At the front of a 0.33 g soft crawler, two wire feet have to be held on a body too soft to take a fastener. This part joins them to it.

All positions are from the middle of the body's front end.
- The body is 10 mm wide. With insulating tape on both faces it is 0.63 mm thick. The tape covers the last 4 mm and goes round the end; behind it lies bare, live film that must not be touched.
- The feet's shanks run lengthwise, 4.5 mm to each side, and lie on top. In their insulating sleeves they are 0.7 mm in diameter.
- Behind its straight shank, each foot turns inward and rests on this part, as far as 3.35 mm back.
- Each foot bears 0.8 mN, and up to 1.7 mN when it holds against a tooth.
- The two feet stand on live rails of opposite poles, which this part must not join. The sleeves insulate it from the feet, and a tape bonded under it before the feet go on keeps it off the rails.
- The feet go on last, without heat or glue.

The yearly need is 20.

Weight calls for a thin foil. Copper of 0.05 mm stays where it is folded, and the wrap weighs 0.035 g; in aluminium it would weigh 0.011 g, but the clamps at the body's rear are made of this copper foil already. It is cut in one piece with an ear at each side and folded round the body's end.

The wrap is 9 mm wide and reaches 3.4 mm back. Tape therefore shows 0.5 mm at each side and 0.6 mm behind, and the copper can't touch the live film. The 3.4 mm also just supports the inward-turned ends of the feet.

Each ear is 2.1 mm long and starts 0.3 mm behind the end. It curls 300° round a 0.7 mm sleeve, which grips the foot without heat or glue. Even curled, the ears stay within the body's 10 mm width.

The wrap is made with its lower leaf gaping by 20° and its ears upright. It goes on at a slant and is closed on silicone adhesive. The feet are then laid against the ears, and these are rolled shut.

The model, in FreeCAD:

```python
"""Front wrap. x points off the body's end and z out of the film; z = 0 lies between silicone and film, 0.235 mm above the middle of the end."""

from math import cos, radians, sin

import FreeCAD as App
import Part
from FreeCAD import Vector

SILICONE_T = 0.5
FILM_T = 0.03
FOIL_T = 0.05
TAPE_T = 0.05
WRAP_LAP, WRAP_W = 3.4, 9
EAR_L, EAR_SET_BACK, EAR_ANGLE = 2.1, 0.3, 300
SLEEVE_D = 0.7
SKID_Y = WRAP_W / 2
SKID_Z = FILM_T + TAPE_T + FOIL_T + SLEEVE_D / 2


def fold_section(lap, bottom, top, thickness, gape=0):
    """A foil folded round the body's end, with its inside between two heights, and its lower leaf open by gape."""
    radius = (top - bottom) / 2
    center = Vector(0, 0, (top + bottom) / 2)
    angle = radians(gape)
    lower_leaf = Vector(-cos(angle), 0, -sin(angle)) * (lap + angle * (radius + thickness / 2))
    sides = []
    leaves = []
    for out in (0, thickness):
        r = radius + out
        upper_end = Vector(-lap, 0, top + out)
        nose_start = Vector(0, 0, top + out)
        nose_middle = center + Vector(cos(angle / 2), 0, sin(angle / 2)) * r
        nose_end = center + Vector(sin(angle), 0, -cos(angle)) * r
        lower_end = nose_end + lower_leaf
        sides.append([
            Part.LineSegment(upper_end, nose_start).toShape(),
            Part.Arc(nose_start, nose_middle, nose_end).toShape(),
            Part.LineSegment(nose_end, lower_end).toShape(),
        ])
        leaves.append((upper_end, lower_end))
    upper_edge, lower_edge = [
        Part.LineSegment(inside, outside).toShape() for inside, outside in zip(*leaves)
    ]
    inner, outer = sides
    return Part.Face(Part.Wire(inner + [lower_edge] + outer[::-1] + [upper_edge]))


WRAP_FOLD = (WRAP_LAP, -SILICONE_T - TAPE_T, FILM_T + TAPE_T, FOIL_T)
gape = 0
curl = EAR_ANGLE

fold = fold_section(*WRAP_FOLD, gape).translated(Vector(0, -WRAP_W / 2, 0))
wrap = fold.extrude(Vector(0, WRAP_W, 0))

# an ear at each side curls over a skid's sleeve
x = -EAR_SET_BACK
z = SKID_Z - SLEEVE_D / 2
ear_section = Part.Face(Part.makePolygon([
    Vector(x - EAR_L, SKID_Y, z - FOIL_T),
    Vector(x, SKID_Y, z - FOIL_T),
    Vector(x, SKID_Y, z),
    Vector(x - EAR_L, SKID_Y, z),
    Vector(x - EAR_L, SKID_Y, z - FOIL_T),
]))
ear = ear_section.revolve(Vector(0, SKID_Y, SKID_Z), Vector(1, 0, 0), curl)
if curl < EAR_ANGLE:
    tip = max(ear.Faces, key=lambda f: f.CenterOfMass.z)
    ear = ear.fuse(tip.extrude(tip.normalAt(0, 0) * (radians(EAR_ANGLE - curl) * (SLEEVE_D + FOIL_T) / 2)))

wrap = wrap.multiFuse([ear, ear.mirror(Vector(0, 0, 0), Vector(0, 1, 0))]).removeSplitter()

result = wrap
Part.show(result)
```
